- Purpose: at the end of a robot's elbow shaft, hold the stack of bearing rings, spacers and forearm against the collar at the shaft's other end.
- Datum: outer face of the last inner ring, bore 65, shoulder about Ø79.
- The shaft ends 1 mm below that face, with four M8 threads on a 32 mm circle.
- The outer ring and rollers around it turn against this part and must not be touched.
- A closed cap covers the space: Ø92 inside, its bottom 14 mm above the datum.
- Load: the clamping itself. Levers hang on the shaft's other end; their jerk in a crash of the waist adds less than 2 kN along the shaft.
- Greased and enclosed. 300 a year.

This is a clamping disc, turned from quenched and tempered 42CrMo4. Its diameter of 74 mm laps the inner ring by 4.5 mm all round and stays inside the ring's shoulder, so it can't rub on the rollers.

Because the shaft stops 1 mm short, the disc bears on the ring alone and the screws' pull goes into the stack.

Height is the tight point, with 14 mm under the cap. The disc is 12 mm thick for stiffness, and the four M8 heads are sunk 7 mm into it. Their tops then stand at 13 mm and clear the cap by 1 mm. Under each head 5 mm of steel remains. The clamping governs, not the crash: a screw tightened to 25 kN shears the metal round its head at 25,000/(π × 13 × 5) = 122 MPa, which this steel bears.

Bending is worse, and it sets the steel. The heads pull 16 mm from the middle, while the ring pushes back at the edge of its bore, about 33.5 mm out. Cut the disc through two opposite screws: on each half the ring's 50 kN acts 21.3 mm from the cut, one whole screw 16 mm and two half heads 3.5 mm. That leaves 50,000 × 21.3 − 25,000 × 16 − 25,000 × 3.5 = 577,500 N mm on a section modulus of 1,120 mm³, or 516 MPa. C45 yields at about 370 MPa even when quenched and tempered, so a disc of it would dish and lose its clamping. 42CrMo4, quenched and tempered, yields at 650 MPa in this size, 1.26 times the stress.

The model, in CadQuery:

```python
"""Elbow keeper, of quenched and tempered 42CrMo4: the screws bend it to 516 MPa."""

import cadquery as cq

CLEAR = {3: 3.4, 4: 4.5, 5: 5.5, 6: 6.6, 8: 9, 10: 11, 12: 13.5, 16: 17.5, 20: 22}

bearing = (65, 100, 26)  # NCF 3013
t, grip, rim = 12, 5, 9

keeper = (
    cq.Workplane("XY")
    .circle((bearing[0] + rim) / 2)
    .extrude(t)
    .faces(">Z")
    .workplane()
    .polarArray(32 / 2, 45, 360, 4)
    .cboreHole(CLEAR[8], 2 * 7.5, t - grip)
)

result = keeper
```
